Eight of these hold the side plates of a drone's two landing legs apart. Each sits between two aluminium plates, 1.2 mm thick, whose inner faces are 40 mm apart. An M3 button-head screw, 8 mm long, comes through a 3.2 mm hole in each plate on the spacer's axis.

Requirements:
- keep the plates parallel and resist their sway when the aircraft lands with forward speed (24 N fore and aft at the foot of a leg);
- stay tight under vibration and through repeated removal by the owner;
- no more than 12 mm across, to clear the foot;
- visible from outside, so a clean finish;
- 2,400 a year.

Sway tries to tilt each spacer against the plates, so the end faces matter more than the shaft. A diameter of 8 mm gives a seat well wider than the 3.2 mm screw hole and stays inside the 12 mm limit. The length is the plate gap, 40 mm, with both ends faced square.

It is turned from 6061-T6 bar and anodised. Each end has an M3 thread 9.5 mm deep. The 8 mm screw loses 1.2 mm in the plate and engages 6.8 mm, more than twice its diameter, so it can be removed often and never reaches the end of the thread. Depth alone doesn't stop it shaking loose: each screw goes in with removable threadlocker, renewed whenever the owner refits it. The middle stays solid. A 0.3 mm chamfer on the rims keeps burrs off the plates.

The model, in build123d:

```python
"""Leg spacer."""

from build123d import *

M3 = 3
PITCH = {2: 0.4, 3: 0.5, 4: 0.7, 5: 0.8, 46: 0.75}
LEAD_IN = 0.3
LEG_TAP = 9.5
LEG_GAP, LEG_SPACER_D = 40, 8
LOW = (Align.CENTER, Align.CENTER, Align.MIN)
HIGH = (Align.CENTER, Align.CENTER, Align.MAX)


def tapped(d, depth):
    """A blind tapped hole, down from z = 0, with the tap drill running on."""
    with BuildPart() as hole:
        Cylinder(d / 2, depth, align=HIGH)
        Cylinder((d - PITCH[d]) / 2, depth + 2 * PITCH[d], align=HIGH)
    return hole.part


length = LEG_GAP

with BuildPart() as spacer:
    Cylinder(LEG_SPACER_D / 2, length, align=LOW)
    chamfer(spacer.edges().filter_by(GeomType.CIRCLE), LEAD_IN)
    with Locations(Pos(0, 0, length), Rot(180, 0, 0)):
        add(tapped(M3, LEG_TAP), mode=Mode.SUBTRACT)

result = spacer.part
```
